What is wanted is a lid for the tilt gears in the left arm of a rotating sewer camera. The arm's flank is flat, 33.5 mm from the rotation axis and 50 mm high; it starts at a joint face and ends in a 21.5 mm radius round the tilt axis, 95 mm further on. In it lies a gear pocket, up to 30.6 mm across, with an O-ring of 1.5 mm cord in a groove round it. Two idler gears run loose on pins and end 0.3 mm below the flank; nothing else keeps them on. The camera turns inside a 100 mm circle. Outside is sewage at 1 bar, with grit and knocks against the pipe. 300 lids a year.

The lid seals, and it also keeps the idlers on their pins. A flat back does both: it closes the O-ring's groove metal to metal and stands 0.3 mm off the gears.

I mill it from aluminium flat bar, which matches the anodised arm. It follows the flank's outline, 116.5 mm long and 49.6 mm high, and is 3 mm thick. Over the widest part of the pocket, 1 bar bends it with about 1.24 x 0.1 x 15.3² / 3² = 3 MPa, so knocks matter more than pressure. A round-ended pad adds 1.5 mm over the tilt axis. Chamfers of 1.2 mm at the rim and 1 mm on the pad let it slide along a pipe wall, and it stays within a circle of about 88 mm.

Six countersunk M2 screws, in pairs 41 mm apart, stand outside the O-ring, so none of their holes needs a seal, and no head sticks out.

The model, in FreeCAD:

```python
"""Gear cover. Its back lies on the arm's flank at z = 0, with z outward. x runs forward, with the joint face at 13 and the tilt axis at 108; y = 0 is level with the rotation axis."""

import FreeCAD as App
import Part
from FreeCAD import Vector
from math import acos, atan2, cos, hypot, sin

CAM_SEAM = 13
TILT_Y = 108
CAM_TOP = 37
FORK_R = 21.5
CAM_COVER = 3
LOOP_L = 16
SIDES = (-1, 1)


def rim_edges(part):
    top = part.BoundBox.ZMax
    return [e for e in part.Edges if abs(e.CenterOfMass.z - top) < 1e-4]


def extruded(edges, height):
    face = Part.Face(Part.Wire(edges))
    return face.extrude(Vector(0, 0, height))


def fork_cover_outline():
    half = 24.8
    top = (46, CAM_TOP + 1)
    # The flank runs from top to its tangent point on the nose, and is cut off at half the cover's width
    dx, dy = top[0] - TILT_Y, top[1]
    angle = atan2(dy, dx) - acos(FORK_R / hypot(dx, dy))
    u, v = TILT_Y + FORK_R * cos(angle), FORK_R * sin(angle)
    bend = top[0] + (u - top[0]) * (top[1] - half) / (top[1] - v)

    line = Part.makePolygon([
        Vector(u, v, 0),
        Vector(bend, half, 0),
        Vector(CAM_SEAM, half, 0),
        Vector(CAM_SEAM, -half, 0),
        Vector(bend, -half, 0),
        Vector(u, -v, 0),
    ])
    arc = Part.Arc(Vector(u, -v, 0), Vector(TILT_Y + FORK_R, 0, 0), Vector(u, v, 0))
    return line.Edges + [arc.toShape()]


def band(width, x0, x1, z):
    """A round-ended strip along a line."""
    r = width / 2
    a, b = Vector(x0, -r, z), Vector(x1, -r, z)
    c, d = Vector(x1, r, z), Vector(x0, r, z)
    return [
        Part.LineSegment(a, b).toShape(),
        Part.Arc(b, Vector(x1 + r, 0, z), c).toShape(),
        Part.LineSegment(c, d).toShape(),
        Part.Arc(d, Vector(x0 - r, 0, z), a).toShape(),
    ]


def screw_hole(x, y):
    """A clearance hole for a countersunk M2 screw."""
    d, head = 2.4, 2.24 * 2
    sink = (head - d) / 2
    hole = Part.makeCylinder(d / 2, CAM_COVER - sink, Vector(x, y, 0))
    return hole.fuse(Part.makeCone(d / 2, head / 2, sink, Vector(x, y, CAM_COVER - sink)))


cover = extruded(fork_cover_outline(), CAM_COVER)
cover = cover.makeChamfer(1.2, rim_edges(cover))

boss = extruded(band(25, TILT_Y - LOOP_L, TILT_Y, CAM_COVER), 1.5)
boss = boss.makeChamfer(1, rim_edges(boss))
cover = cover.fuse(boss).removeSplitter()

cover = cover.cut([screw_hole(x, e * 20.5) for x in (22, 73, 100) for e in SIDES])

result = cover.removeSplitter()
Part.show(result)
```
